A square gauge bar, 45 mm with 5 mm corner radii, slides on its corner in a vee guide, and this piece closes the guide from below. The guide's lower face is level with the bar's axis, 140 mm wide and 175 mm long, with four M12 bolts 110 mm apart across and 119 mm along, starting 28 mm from each end. Side play must be adjustable with two brass-tipped M8 x 8 set screws, and the bar must lock by hand with a knob on an M6 stud 12 mm long. A 28 mm washer on one end of the bar, centred 16 mm below the bar's axis, must stop against this piece, so that the bar cannot slide out. It hangs under a workshop table, 300 a year.

The cap only has to hold screws against the bar and stop the washer with its end, so it needs no machined flanks. A 6 mm S235 sheet, laser cut and bent into a vee with two flat wings, does the job without a pattern or press tool.

The vee is meant to stand clear of the bar, so that the bar never drags on a bent surface. As drawn it misses this: it stands 0.4 mm off the flanks, and the inside bend radius of 6 mm, equal to the thickness, leaves only 0.15 mm at the bar's 5 mm corner. A press brake holds 6 mm sheet to about half a millimetre, so the bar can drag, or keep the wings off the guide. Before the cap is made, the 0.4 in CAP_VEE must become 1.5, which leaves 1.7 mm at the corner; the screws still reach the bar, and the washer still laps each flank by 1.3 mm.

Two M8 holes for the set screws go through one flank, 18 mm from the ends, as far apart as is practical so that they hold the bar straight. The M6 hole for the knob is in the other flank at mid-length, so tightening it presses the bar up against the guide. Six millimetres gives the M6 thread six turns. The wings take the guide's bolts in 13.5 mm holes.

The model, in CadQuery:

```python
"""Gauge cap, as it hangs. The bar's axis is the y axis; the guide's ends lie at y = -195 and y = -20."""

import math
import cadquery as cq

GAUGE_SQ = 45
GUIDE_W = 140
GUIDE_Y = (-195, -20)
CAP_T = 6
GUIDE_BOLTS = [(x, y) for x in (-55, 55) for y in (-167, -48)]
CAP_VEE = (GAUGE_SQ / 2 + 0.4) * math.sqrt(2)
LOCK_Y = sum(GUIDE_Y) / 2
GIB_Y = (GUIDE_Y[0] + 18, GUIDE_Y[1] - 18)  # two screws set the bar against one flank of the vee; the knob presses it on the other

FLANK, GIB_FLANK = (1, 0, -1), (-1, 0, -1)
CAP_TAPS = [(6, LOCK_Y, FLANK), *((8, y, GIB_FLANK) for y in GIB_Y)]

shift = CAP_T * math.tan(math.radians(22.5))
top = [(GUIDE_W / 2, 0), (CAP_VEE, 0, 2 * CAP_T), (0, -CAP_VEE, CAP_T), (-CAP_VEE, 0, 2 * CAP_T), (-GUIDE_W / 2, 0)]
under = [(-GUIDE_W / 2, -CAP_T), (-CAP_VEE - shift, -CAP_T, CAP_T), (0, -CAP_VEE - CAP_T * math.sqrt(2), 2 * CAP_T), (CAP_VEE + shift, -CAP_T, CAP_T), (GUIDE_W / 2, -CAP_T)]

cap = (
    cq.Workplane("XZ", origin=(0, GUIDE_Y[1], 0))
    .polyline([c[:2] for c in top + under])
    .close()
    .extrude(GUIDE_Y[1] - GUIDE_Y[0])
)
for c in top + under:
    if len(c) > 2:
        x, z, radius = c
        cap = cap.edges(cq.selectors.NearestToPointSelector((x, LOCK_Y, z))).fillet(radius)

cap = cap.copyWorkplane(cq.Workplane("XY")).pushPoints(GUIDE_BOLTS).hole(13.5)

for d, y, way in CAP_TAPS:
    plane = cq.Plane(origin=(0, y, 0), xDir=(0, 1, 0), normal=way)
    cap = cap.cut(cq.Workplane(plane).circle(d / 2).extrude(40))

result = cap
```
